- Right-hand wall of a shallow dresser drawer. It links front, back and bottom, and hangs on a ball slide.
- Datum: the rear face of the drawer front, at the side's lower edge.
- Front: 18 thick; can be housed 8.3 deep.
- Back: 12 thick, centred 325 behind; stands on the bottom.
- Bottom: 6 thick, underside 10 up.
- Slide: on the outer face, 73 up, from 2 to 350 behind. Its screws go in at 36, 52, 187.5, 292 and 308. Those at 52, 187.5 and 308 pass upright slots, 4.6 x 9.5, by which the drawer's height is set; those at 36 and 292 pass level slots of the same size, which lock it. The 4 mm screws reach 8.8 into the wood.
- Top of the drawer opening: 152 up.
- Load: half of an overfilled 40 kg drawer, about 200 N.
- Dry to humid bedroom air; 1,200 a year.

Everything fastens to this board, so each cut has to leave enough wood for the next. Plywood 12 thick stays straight and holds screws near its ends. It is 350 long, to back the whole slide, and 137 high, which leaves 15 mm under the opening's top.

At the front, a dovetail tongue 8 long resists the pull of opening. It starts with a straight neck of 2 mm, which gives a small cutter room while the board lies flat.

Inside, a groove 6 deep carries the bottom. A stopped dovetail housing, 6.3 deep and open at the top, lets the back slide down onto it and leaves 5.7 mm of wall.

Outside, three 2.8 mm pilots, at 52, 187.5 and 308, are 9.5 deep, so 2.5 mm remains and no screw reaches the clothes.

The board is made without the locking screws' pilots, at 36 and 292. The upright slots let the drawer be set up to 2.75 mm higher or lower, but the level slots leave the locking screws only 0.3 mm, so beyond that pilots bored beforehand would no longer line up. Bore these two through the level slots, 2.8 wide and 9.5 deep into the wood, once the gaps round the front are set.

The part in CadQuery (millimetres):

```python
"""Shallow right side.

x = 0 is the middle of its thickness, y = 0 the rear face of the drawer front, and z = 0 the slide's centre line, 73 above the lower edge.
"""

from math import radians, tan
import cadquery as cq

SHALLOW = 158  # height of the drawer opening
THIN_PLY = 6
FIT = 0.1
END_GAP = 0.5
TAIL_CUTTER, TAIL_ANGLE, TAIL_TAPER, TAIL_STOP = 10, 76, 0.5, 8  # stopped, tapered sliding dovetails
FRONT_TAIL, BACK_TAIL, TAIL_GAP = 8, 6, 0.3
NECK = 2  # straight neck of each tongue: room for the cutter, with the board lying flat
PILOT = 2.8
GAP = 2
STRIP_LIP = 4
WALL, SIDE_DROP, BACK_INSET = 12, 15, 19
FLOOR_Z = 10
FLOOR_GROOVE = 6
SLIDE_L = 350
SLIDE_BACK = 2
DRAWER_HOLES = (50, 185.5, 306)  # the slide's upright slots, from its front end; by them the gaps round the front are set
DRAWER_SCREW_L = 10
MARGIN = GAP + STRIP_LIP
BACK_Y = SLIDE_L - BACK_INSET - WALL / 2
TAIL_SLOPE = tan(radians(90 - TAIL_ANGLE))

bottom, top = MARGIN - SHALLOW / 2, SHALLOW / 2 - SIDE_DROP
floor_z = bottom + FLOOR_Z


def tail_radius(depth, fit=0):
    """Half the width of a dovetail's narrow end, at this depth short of its floor."""
    return TAIL_CUTTER / 2 - depth * TAIL_SLOPE - fit


def front_tongue():
    """The sides slide up into the front until their lower edges are flush with it; the bottom then keys them to it."""
    stop = top - TAIL_STOP
    r1 = tail_radius(FRONT_TAIL + TAIL_GAP - NECK, FIT)
    r2 = tail_radius(TAIL_GAP, FIT)
    tail = (
        cq.Workplane("XZ")
        .workplane(offset=NECK)
        .polyline([(-r1, stop), (-r1 - TAIL_TAPER, bottom), (r1 + TAIL_TAPER, bottom), (r1, stop)])
        .close()
        .workplane(offset=FRONT_TAIL - NECK)
        .polyline([(-r2, stop), (-r2 - TAIL_TAPER, bottom), (r2 + TAIL_TAPER, bottom), (r2, stop)])
        .close()
        .loft(ruled=True)
    )
    neck = (
        cq.Workplane("YZ")
        .moveTo(0, stop)
        .threePointArc((-NECK / 2, stop - NECK / 2), (-NECK, stop))
        .lineTo(-NECK, bottom)
        .lineTo(0, bottom)
        .close()
        .extrude(tail_radius(FRONT_TAIL + TAIL_GAP, FIT), both=True)
    )
    return neck.union(tail)


def back_housing():
    """The back slides down into the sides until it stands on the bottom."""
    stop = floor_z + THIN_PLY + TAIL_STOP
    depth = BACK_TAIL + TAIL_GAP

    def section(plane, r):
        return (
            plane.moveTo(BACK_Y - r, stop)
            .threePointArc((BACK_Y, stop - r), (BACK_Y + r, stop))
            .lineTo(BACK_Y + r + TAIL_TAPER, top)
            .lineTo(BACK_Y - r - TAIL_TAPER, top)
            .close()
        )

    mouth = section(cq.Workplane("YZ", origin=(-WALL / 2, 0, 0)), tail_radius(depth))
    return section(mouth.workplane(offset=depth), tail_radius(0)).loft(ruled=True)


groove = cq.Workplane(origin=(-WALL / 2, -FRONT_TAIL, floor_z)).box(
    FLOOR_GROOVE, SLIDE_L + FRONT_TAIL, THIN_PLY + 2 * FIT, centered=False
)

result = (
    cq.Workplane(origin=(-WALL / 2, 0, bottom))
    .box(WALL, SLIDE_L, top - bottom, centered=False)
    .union(front_tongue())
    .cut(back_housing())
    .cut(groove)
    .copyWorkplane(cq.Workplane("YZ", origin=(WALL / 2, SLIDE_BACK, 0)))
    .pushPoints([(y, 0) for y in DRAWER_HOLES])  # the locking screws' pilots are bored through the slide, once the height is set
    .hole(PILOT, DRAWER_SCREW_L - END_GAP)
)
```
